Cylinder of a hand pump that hangs in a soap bottle's neck. Datum: the neck's rim, up positive.
- Neck: mouth 18.5 mm, flat rim out to 21.4 mm. The gasket on it is 24 mm across, 16.5 mm inside, squeezed to 1.2 mm.
- A swivelling closure presses down at +2.4 mm; its hole is 18.2 mm, its web 1.2 mm thick.
- Cap: underside at +6.4 mm, plug 15.2 mm, inner snap edge 17.0 mm; its 14.3 mm bush reaches −7.6 mm.
- Piston: flexible lip, 14.3 mm free; its end travels from −18.2 to −29.2 mm. Hub 13.6 mm, top at −9.8 mm at rest.
- Ball cage under the spring: 12.1 mm, underside at −41.4 mm.
- Inlet valve: 5 mm glass ball, centre at −45.4 mm when shut.
- Suction tube: 6 mm, top at −48.1 mm, held over 8 mm.
- Air must reach the bottle from above the piston.
- Pressure 6 bar; soap; 100,000 a year.

One moulding must be cylinder, valve seat and hanger. PP stands soap and moulds well, and a single core forms bore and ball seat, so no parting line crosses a seal.

The core needs draft. The bore narrows from 14.24 to 13.89 mm and measures 14.0 mm at mid-stroke, so the lip stays 0.2 to 0.4 mm tight. The bore runs 1 mm past the lip's lowest point. With walls of about 1 mm, 6 bar gives 0.6 × 14 / (2 × 1) = 4.2 MPa.

Below the cage's ledge, a cone with a 3.8 mm throat seats the ball, and four ribs guide it. The foot's 5.8 mm socket grips the suction tube and has a small barb.

The flange, 24 × 1.2 mm, lies on the gasket; a 17.6 mm pilot above it centres the closure. A bead, 0.3 mm a side, holds the cap. A 1.5 mm side hole at −6.8 mm lets air into the bottle. Below the flange nothing exceeds 17 mm, so the pump passes the mouth.

The part in CadQuery (millimetres):

```python
"""Housing. Origin under its flange. The pump's cylinder, with the inlet ball's seat below and the bottle's vent above the piston."""

from math import radians, sin, tan
import cadquery as cq

STROKE = 11
BODY_D, BODY_H, SHOULDER_ANGLE = 67, 143.8, 15
BASE_Z = 1.5
SHEET = 0.6
BODY_BORE = BODY_D - 2 * SHEET
NECK_E = 25
NECK_H = 10.2
FLANGE_D = 24
GASKET_T = 1.5
SQUEEZE = 0.3
WALL, WEB, DRAFT, BORE_DRAFT = 1, 1.2, 1, 0.5  # walls, plates and draft angles
TIGHT = 0.2
LEAD = 0.3
RING = 0.2
SNUG = 0.1
SNAP_PLAY = 0.2
CORNER = 0.3
BARB = 0.3
BEAD_DROP = 1.5
BORE, OVERRUN = 14, 1  # 1.7 mL a stroke
HOUSING_MOUTH, RIM_H, WELL_D, VENT_D, VENT_RISE = 15, 4, 12, 1.5, 3  # housing
RETAINER_L = 14
PISTON_H = 4.4
LIP_L = 4
SPRING_L = 26
INLET_BALL, INLET_ROOM, INLET_THROAT = 5, 9, 3.8
SEAT_ANGLE, RIB_W, RIB_GAP = 30, 1, 0.2  # the balls' seats and guides
LIFT = 1.5
TUBE_D = 6
TUBE_SOCKET = 8


def rise(d):
    """Height of the shoulder above the body's edge, at diameter d. Its flat rim lies on that edge."""
    return SHEET + max(BODY_BORE - d, 0) / 2 * tan(radians(SHOULDER_ANGLE))


def taper(length, angle=DRAFT):
    """What draft adds to a diameter over this length."""
    return 2 * length * tan(radians(angle))


def seat_z(ball, d):
    """Height of a valve cone's diameter d above the centre of the ball that lies in it."""
    return d / 2 / tan(radians(SEAT_ANGLE)) - ball / 2 / sin(radians(SEAT_ANGLE))


BODY_Z = BASE_Z + SHEET
BODY_TOP = BODY_Z + BODY_H
NECK_TOP = BODY_TOP + rise(NECK_E) + NECK_H
FLANGE_Z = NECK_TOP + GASKET_T - SQUEEZE
RIM_Z = FLANGE_Z + WEB + RIM_H
STOP_Z = RIM_Z - RETAINER_L
PISTON_Z = STOP_Z - WEB - WALL - PISTON_H
SPRING_Z = PISTON_Z - SPRING_L
CAGE_Z = SPRING_Z - WEB
INLET_Z = CAGE_Z - LIFT - INLET_BALL / 2
TUBE_TOP = INLET_Z + seat_z(INLET_BALL, INLET_THROAT) - WALL
RIM_D = HOUSING_MOUTH + 2 * WALL
BEAD_D = RIM_D + 2 * BARB
BORE_TOP = PISTON_Z + PISTON_H - FLANGE_Z
BORE_END = PISTON_Z - LIP_L - STROKE - OVERRUN - FLANGE_Z


def revolved(*corners):
    """A solid of revolution about z, from the corners (diameter, z) of half its section."""
    return (
        cq.Workplane("XZ")
        .polyline([(d / 2, z) for d, z in corners])
        .close()
        .revolve(360, (0, 0, 0), (0, 1, 0))
    )


def valve_room(ball, d, throat, top):
    """The room round a ball that lies at the origin: a throat, a cone, and four ribs that guide the ball."""
    cone, low = seat_z(ball, d), seat_z(ball, throat)
    room = revolved((0, top), (d + taper(top - cone), top), (d, cone), (throat, low), (throat - taper(WALL), low - WALL), (0, low - WALL))
    ribs = (
        cq.Workplane("XY", origin=(0, 0, low))
        .polarArray(ball / 2 + RIB_GAP, 45, 360, 4)
        .rect(d, RIB_W, centered=(False, True))
        .extrude(top - low, taper=DRAFT)
    )
    return room.cut(ribs)


def vent_hole():
    return cq.Workplane("YZ", origin=(BORE / 2, 0, BORE_TOP + VENT_RISE)).circle(VENT_D / 2).extrude(BODY_D)


rim, ledge, ball, socket = (z - FLANGE_Z for z in (RIM_Z - SNAP_PLAY, CAGE_Z, INLET_Z, TUBE_TOP))
bead, well, foot = rim + SNAP_PLAY - BEAD_DROP, BORE_END - 2 * WALL, socket - TUBE_SOCKET
top_d, end_d = (BORE + taper(z - BORE_END - OVERRUN - STROKE / 2, BORE_DRAFT) for z in (BORE_TOP, BORE_END))
well_d, socket_d, foot_d = WELL_D + taper(well - ledge), TUBE_D - TIGHT, TUBE_D + 2 * WALL

housing = revolved(
    (0, rim), (RIM_D, rim), (BEAD_D, bead + 2 * BARB), (BEAD_D, bead + BARB / 2), (RIM_D, bead),  # rim with its snap bead
    (RIM_D, 2 * WEB + BARB / 2), (BEAD_D, 2 * WEB), (BEAD_D, WEB),  # pilot for the closure
    (FLANGE_D, WEB), (FLANGE_D, 0), (RIM_D, 0), (RIM_D, -GASKET_T),  # flange and gasket seat
    (end_d + 2 * WALL, BORE_END), (well_d + 2 * WALL, well), (WELL_D + 2 * WALL, ledge - WALL),  # barrel
    (INLET_ROOM + 2 * WALL, ledge - 2 * WALL), (foot_d + taper(ball - foot), ball - WALL), (foot_d, foot), (0, foot))  # foot

# inner corners above and below the flange
reach = BEAD_D / 2 + CORNER
housing = housing.edges(
    cq.selectors.BoxSelector((-reach, -reach, -CORNER), (reach, reach, WEB + CORNER), boundingbox=True)
).fillet(CORNER)

housing = housing.cut(revolved(
    (0, rim), (HOUSING_MOUTH + 2 * LEAD, rim), (HOUSING_MOUTH, rim - WALL),  # mouth
    (HOUSING_MOUTH - taper(rim - BORE_TOP, BORE_DRAFT), BORE_TOP + WALL), (top_d, BORE_TOP), (end_d, BORE_END),  # lead-in and bore
    (well_d, well), (WELL_D, ledge + WEB), (WELL_D, ledge), (0, ledge)))  # spring well and the cage's ledge
housing = housing.cut(valve_room(INLET_BALL, INLET_ROOM, INLET_THROAT, ledge - ball).translate((0, 0, ball)))
housing = housing.cut(revolved(
    (0, socket), (socket_d, socket), (socket_d, socket - 2 * WALL),  # socket for the dip tube
    (socket_d - RING, socket - 2 * WALL - RING), (socket_d, socket - 3 * WALL),  # barb that bites into it
    (TUBE_D - SNUG, foot + 2 * WALL), (TUBE_D + 2 * LEAD, foot), (0, foot)))
housing = housing.cut(vent_hole())

result = housing
```
